The body of an ultrasonic wedge holds a closed column of water between a probe and the pipe. From its centre, x across the pipe, y rearwards and z up, a yoke's arms stand at x ±91; 12 mm trunnions on the x axis let the body pitch ±5° and slide ±10 mm, and spring cups of 16 mm centre it against the arms. An 8 mm pin, 15 mm deep in the +x side at y 18, z −6, ends the pitch in a hole of the arm there. On top, at z 16, sits a probe holder, 144 × 44, with 5.5 mm holes at (±64, ±14); its beams need 98 × 28 of clear water. Below, at z −16, a wear plate 160 × 92 bears flat, located by a 6 mm pin at (−68, −33) and held by latches and hooks at x ±50. Under the column lies a 1 mm membrane, 106 × 36, with a flush frame of 124 × 54 × 3. An M12 coupling at (0, −36) feeds water through to the plate. Load is 480 N at most. Eighteen a year.

Nearly every face carries an interface, so the body is milled on all six sides from 6061-T6 and anodised against the water. It measures 154 × 94 × 32 mm.

The column is a through window of 98 × 28. Round it, the top has a groove 3 wide and 1.5 deep for a 2 mm O-ring. The underside has a 3 mm recess for the frame and a further 0.8 mm for the 1 mm membrane, whose rim is squeezed by a fifth.

Width comes from the trunnions. Each stands 7 mm deep in a 12 mm seat, so that its M6 screw isn't bent. Seat, thread and drill point need 25.5 mm, which leaves 2.5 mm before the water.

The spring cups run in flat-bottomed bores, 54 mm deep, behind the column, with 11 mm of wall between. The feed passes in front of it, narrowing from the M12 thread to 6 mm, with its own O-ring groove below. A plugged port at the side gives a second way in to the feed.

The model, in CadQuery:

```python
"""Wedge body."""

import math
import cadquery as cq


def grid(xs, ys):
    return [(x, y) for x in xs for y in ys]


def pm(*sizes):
    """Each size to either side."""
    return [side * size for size in sizes for side in (-1, 1)]


def moved(points, x=0, y=0):
    return [(u + x, v + y) for u, v in points]


PITCH = {3: 0.5, 4: 0.7, 5: 0.8, 6: 1, 8: 1.25, 10: 1.5, 12: 1.75, 16: 2, 20: 2.5}  # ISO 261 coarse threads
LEAD_IN = 0.5
RING_T_V = 12
POST_L = 85
ARC_T = 15
SPACER_T = 8
RAIL_AHEAD = POST_L + ARC_T + SPACER_T
SLED_AHEAD, SLED_T = RAIL_AHEAD + RING_T_V + 10, 15
CYLINDER_T = 50
CYLINDER_AHEAD = SLED_AHEAD + SLED_T + CYLINDER_T / 2
KNUCKLE_NOSE = 61
STOP_PIN_D = 8
PITCH_PIN = (18, -6)
PIN_IN = 15
YOKE_X = 91
YOKE_AHEAD = CYLINDER_AHEAD + KNUCKLE_NOSE + 1
WEDGE_W, WEDGE_D, WEDGE_H, WEDGE_CORNER, CHAMBER = 154, 94, 32, 3, (98, 28, 7)
TRUNNION_D = 12
TRUNNION_IN = 7
BRIDGE_T = 25
BRIDGE_STEP = 6
CUP_BORE = 16
CUP_L = 24
CUP_FLOOR = 6
CUP_THREAD = 11
SIDE_CUP = (33, 4)
ROLL_DOWEL_Z = -10
PLUNGERS = {  # the screw's shoulder, how far the cup stands out, and the spring's wire
    "Side": dict(shoulder=50, proud=YOKE_X - WEDGE_W / 2, wire=2),
    "Yaw": dict(shoulder=40, proud=YOKE_AHEAD - CYLINDER_AHEAD - CYLINDER_T / 2 - BRIDGE_T, wire=2.3),
    "Roll": dict(shoulder=30, proud=BRIDGE_STEP - ROLL_DOWEL_Z - STOP_PIN_D / 2, wire=2),
}
MEMBRANE = (106, 36, 10)
MEMBRANE_SEAT = 0.8
RETAINER, RETAINER_T, RETAINER_SCREWS = (124, 54, 8), 3, grid(pm(57), pm(10)) + grid(pm(22), pm(22))
WEAR_PIN_D = 6
WEAR_PIN = (-68, -33)
WEAR_PIN_IN = 9
PLUG_M = 10
PLUG_L = 8
HOLDER_SCREWS = grid(pm(64), pm(14))
INLET_Y = -36
SIDE_PORT = (-30, -3)
GROOVE_W = 3
GROOVE_H = 1.5
CHAMBER_SEAL = (105, 35, 10.5)
FEED_SEAL = 12
LATCH_X = pm(50)
LATCH_SCREWS = grid(pm(9), (-3, 9))
KEEPER_SCREWS = grid(pm(9), [-10])
SIDES = {"+X": (1, 0, 0), "-X": (-1, 0, 0), "+Y": (0, 1, 0), "-Y": (0, -1, 0), "+Z": (0, 0, 1), "-Z": (0, 0, -1)}


def spots(side, level, points):
    """Places on the face that looks to one side; the points give the other two coordinates, and z points out of the face."""
    k = "XYZ".index(side[1])
    x_dir = (0, 1, 0) if k == 0 else (1, 0, 0)
    return [cq.Plane((*p[:k], level, *p[k:]), x_dir, SIDES[side]).location for p in points]


def spun(*profile):
    """The solid that a profile of (radius, z) sweeps about z."""
    return cq.Workplane("XZ").polyline(profile).close().revolve(360, (0, 0, 0), (0, 1, 0)).val()


def sink(body, side, level, points, *steps):
    """Round holes of one profile: (diameter, depth) from the mouth down."""
    tool = spun((0, 0), *((d / 2, -depth) for d, depth in steps), *([(0, -steps[-1][1])] if steps[-1][0] else []))
    return body.cut(cq.Workplane().newObject([tool.moved(spot) for spot in spots(side, level, points)]))


def point(d):
    """The height of a 118 degree drill point."""
    return d / 2 / math.tan(math.radians(59))


def drill(body, side, level, points, d, depth):
    return sink(body, side, level, points, (d, 0), (d, depth))


def ream(body, side, level, points, d, depth, blind=False):
    """A seat with a lead-in; a blind one ends in its pilot hole."""
    end = [(d - 0.2, depth), (d - 0.2, depth + 1), (0, depth + 1 + point(d - 0.2))] if blind else []
    return sink(body, side, level, points, (d + 2 * LEAD_IN, 0), (d, LEAD_IN), (d, depth), *end)


def tap(body, side, level, points, m, depth, blind=False):
    """A thread; a blind one is drilled three pitches deeper."""
    core, below = m - PITCH[m], depth + 3 * PITCH[m]
    end = [(core, depth), (core, below), (0, below + point(core))] if blind else []
    return sink(body, side, level, points, (m, 0), (m, depth), *end)


def plunger_depth(kind):
    return PLUNGERS[kind]["shoulder"] - CUP_FLOOR + CUP_L - PLUNGERS[kind]["proud"]


def plunger_seat(body, kind, side, level, points, blind=True):
    """A flat-bottomed bore, with the thread for an ISO 7379 screw of 6 in its floor."""
    body = drill(body, side, level, points, CUP_BORE, plunger_depth(kind))
    return tap(body, side, level - sum(SIDES[side]) * plunger_depth(kind), points, 5, CUP_THREAD, blind)


def plugged_passage(body, side, level, at, depth):
    """A water way at the core size of its plug's thread."""
    core = PLUG_M - PITCH[PLUG_M]
    return sink(
        body, side, level, [at],
        (PLUG_M, 0), (PLUG_M, PLUG_L + 3), (core, PLUG_L + 3), (core, depth), (0, depth + point(core)),
    )


def rounded_block(z, w, d, r, height):
    """A block with round upright corners, up from a level, or down if its height is negative."""
    return cq.Workplane("XY").workplane(offset=z).rect(w, d).extrude(height).edges("|Z").fillet(r)


def recess(body, z, size, depth, play=0):
    """A pocket with round corners, down from a level, or up if its depth is negative."""
    w, d, r = size
    return body.cut(rounded_block(z, w + 2 * play, d + 2 * play, r + play, -depth))


def seal_groove(body, z, w, d, r):
    outer = rounded_block(z - GROOVE_H, w + GROOVE_W, d + GROOVE_W, r + GROOVE_W / 2, 2 * GROOVE_H)
    inner = rounded_block(z - GROOVE_H, w - GROOVE_W, d - GROOVE_W, r - GROOVE_W / 2, 2 * GROOVE_H)
    return body.cut(outer.cut(inner))


top = WEDGE_H / 2
piece = cq.Workplane("XY").box(WEDGE_W, WEDGE_D, WEDGE_H).edges("|Z").chamfer(WEDGE_CORNER)
piece = recess(piece, top, CHAMBER, WEDGE_H)  # water column
piece = seal_groove(piece, top, *CHAMBER_SEAL)
piece = recess(piece, -top, RETAINER, -RETAINER_T, 0.25)
piece = recess(piece, RETAINER_T - top, MEMBRANE, -MEMBRANE_SEAT, 0.5)
piece = piece.cut(
    cq.Workplane("XY", origin=(0, INLET_Y, -top))
    .circle((FEED_SEAL + GROOVE_W) / 2)
    .circle((FEED_SEAL - GROOVE_W) / 2)
    .extrude(GROOVE_H)
)
piece = tap(piece, "-Z", RETAINER_T - top, RETAINER_SCREWS, 3, 6, blind=True)
piece = tap(piece, "+Z", top, HOLDER_SCREWS, 5, 11, blind=True)
piece = sink(
    piece, "+Z", top, [(0, INLET_Y)],
    (12, 0), (12, 16), (10.25, 16), (10.25, 21.25), (6, 21.25 + point(4.25)), (6, WEDGE_H),
)
piece = plugged_passage(piece, "+X", WEDGE_W / 2, SIDE_PORT, WEDGE_W / 2)  # a second way in to the feed
piece = ream(piece, "-Z", -top, [WEAR_PIN], WEAR_PIN_D, WEAR_PIN_IN, blind=True)
for side, x in (("+X", WEDGE_W / 2), ("-X", -WEDGE_W / 2)):
    piece = tap(piece, side, x, [(0, 0)], 6, TRUNNION_IN + 14, blind=True)
    piece = drill(piece, side, x, [(0, 0)], TRUNNION_D, TRUNNION_IN)
    piece = plunger_seat(piece, "Side", side, x, [SIDE_CUP])
piece = ream(piece, "+X", WEDGE_W / 2, [PITCH_PIN], STOP_PIN_D, PIN_IN, blind=True)
piece = tap(piece, "-Y", -WEDGE_D / 2, [p for x in LATCH_X for p in moved(LATCH_SCREWS, x)], 3, 8, blind=True)
piece = tap(piece, "+Y", WEDGE_D / 2, [p for x in LATCH_X for p in moved(KEEPER_SCREWS, x)], 4, 10, blind=True)

result = piece
```
